- Links a handle's pinion to the extension rod that bolts the bottom of a cabinet door.
- Datum: the pinion's axis on the handle's centre line, door locked.
- Door guides take 14 x 3 mm flat bar, standing on edge to the door.
- Pinion: module 2, pitch radius 10 mm, root radius 8.75 mm, teeth 3.4 mm wide. It turns 90 degrees and draws this part up by 15.7 mm. The first tooth to mesh stands 1.6 mm above the axis, and the teeth can sit up to 0.7 mm off the bar's middle.
- Case wall beside the pinion: 12.25 mm from the centre line.
- Obstacle: a round cup of radius 13 mm, centred 60 mm below.
- Extension rod: hooks on the centre line, 200 mm below, over a neck 5 x 3 mm with a head 9 mm wide.
- Force: 400 N along the rod, either way: the handle's 4 N·m at the pitch radius, when this rod alone jams.
- Indoors; 50,000 a year.

The guides settle the section, so the work is in the ends. The rack is five pierced windows, 3.8 x 5.5 mm at 6.28 mm pitch. Their width leaves the 3.4 mm teeth room to sit off centre, and webs of 2.5 mm remain between them.

The inner face runs 9 mm from the centre line, just outside the pinion's root. Some 40 mm below the axis the bar steps out by 5 mm at 45 degrees and passes the cup with 1 mm to spare.

At the bottom a bent tab brings the T-head back to the centre line. The load there acts 15.5 mm off the bar's middle: 400 x 15.5 / 21.6 = 287 MPa. I therefore use S355, at about four fifths of its yield. A dart pressed into the bend stiffens it.

Piercing, notching and bending flat bar wastes little metal. The rod is zinc plated after forming.

The model, in FreeCAD:

```python
"""Lower rod."""

import FreeCAD as App
import Part
from FreeCAD import Vector
from math import cos, pi, radians, sin, tan

TURN = 90
ROD_W, ROD_T, ROD_X, ROD_Z = 14, 3.04, 9, -12  # flat rod 14 x 3 in the nearest stock gauge, for the guides on the door
LOWER_L = 201
ROD_END = 12
CRANK, CRANK_Y, CRANK_ANGLE = 5, -40.3, 45
ROD_BEND_R = 2.5
NECK_W, NECK_L, HEAD_W, HEAD_L = 5, 3.2, 9, 2.5
DART_R, DART_DEPTH = 1.5, 0.8
MODULE, TEETH = 2, 10
PITCH, PITCH_R = pi * MODULE, MODULE * TEETH / 2
LUG_ANGLE = 90 - TURN / 2
WINDOW_W, WINDOW_H, WINDOW_R, WINDOWS = 5.5, 3.8, 0.3, 5
WINDOW_YS = [PITCH_R * radians(LUG_ANGLE) - (k + 1) * PITCH for k in range(WINDOWS)]  # the first takes the first tooth to mesh, one pitch below the pinion's stop lug at LUG_ANGLE


def rod_path(length, crank):
    """The corners of a rod's middle line, from the rack's end to the T-head."""
    x, y = ROD_X + ROD_T / 2, ROD_T / 2 - length
    offset_points = [(x, CRANK_Y), (x + crank, CRANK_Y - crank / tan(radians(CRANK_ANGLE)))] if crank else []
    return [(x, ROD_END), *offset_points, (x + crank, y), (-NECK_L / 2 - HEAD_L, y)]


def rounded_wire(points, radius):
    """An open wire through the points, with an arc at each corner."""
    edges = []
    start = points[0]
    for before, corner, after in zip(points, points[1:], points[2:]):
        u = (before - corner).normalize()
        v = (after - corner).normalize()
        half = u.getAngle(v) / 2
        arc_start = corner + u * (radius / tan(half))
        arc_end = corner + v * (radius / tan(half))
        arc_middle = corner + (u + v).normalize() * (radius / sin(half) - radius)
        edges.append(Part.LineSegment(start, arc_start).toShape())
        edges.append(Part.Arc(arc_start, arc_middle, arc_end).toShape())
        start = arc_end
    edges.append(Part.LineSegment(start, points[-1]).toShape())
    return Part.Wire(edges)


def dart(length, crank, radius):
    """A roll that lies across the heel of the tab, at 45 degrees."""
    inset = (ROD_BEND_R + ROD_T) * (1 - cos(pi / 4)) + (DART_DEPTH - DART_R) * cos(pi / 4)
    middle = Vector(ROD_X + ROD_T + crank - inset, inset - length, ROD_Z)
    axis = Vector(1, 1, 0).normalize()
    return Part.makeCylinder(radius, ROD_W, middle - axis * (ROD_W / 2), axis)


def dart_rib(length, crank):
    """The metal that the dart raises inside the bend."""
    corner = Vector(ROD_X + crank + ROD_T / 2 - ROD_W, ROD_T / 2 - length, ROD_Z - ROD_W / 2)
    block = Part.makeBox(ROD_W, ROD_W, ROD_W, corner)
    upright = [e for e in block.Edges if e.BoundBox.ZLength > ROD_W / 2]
    block = block.makeFillet(ROD_BEND_R + ROD_T / 2, upright)
    return block.common(dart(length, crank, DART_R + ROD_T))


length = LOWER_L
crank = CRANK

path = rounded_wire([Vector(x, y, ROD_Z) for x, y in rod_path(length, crank)], ROD_BEND_R + ROD_T / 2)
z0, z1 = ROD_Z - ROD_W / 2, ROD_Z + ROD_W / 2
profile = Part.makePolygon([
    Vector(ROD_X, ROD_END, z0),
    Vector(ROD_X + ROD_T, ROD_END, z0),
    Vector(ROD_X + ROD_T, ROD_END, z1),
    Vector(ROD_X, ROD_END, z1),
    Vector(ROD_X, ROD_END, z0),
])
bar = path.makePipeShell([profile], True, False, 1)

# rack
windows = []
for y in WINDOW_YS:
    window = Part.makeBox(ROD_T, WINDOW_H, WINDOW_W, Vector(ROD_X, y - WINDOW_H / 2, ROD_Z - WINDOW_W / 2))
    corners = [e for e in window.Edges if e.BoundBox.XLength > ROD_T / 2]
    windows.append(window.makeFillet(WINDOW_R, corners))

# T-head, with its neck on the handle's centre line
head_waste = Part.makeBox(NECK_L + 2 * HEAD_L, ROD_T, ROD_W, Vector(-NECK_L / 2 - 2 * HEAD_L, -length, z0))
neck = Part.makeBox(2 * NECK_L, ROD_T, NECK_W, Vector(-NECK_L, -length, ROD_Z - NECK_W / 2))
head = Part.makeBox(2 * HEAD_L, ROD_T, HEAD_W, Vector(-NECK_L / 2 - 2 * HEAD_L, -length, ROD_Z - HEAD_W / 2))
head_cut = head_waste.cut(neck).cut(head)

result = bar.cut(windows).cut(head_cut)
result = result.fuse(dart_rib(length, crank))  # the stiffening dart, pressed into the bend from outside
result = result.cut(dart(length, crank, DART_R)).removeSplitter()
Part.show(result)
```
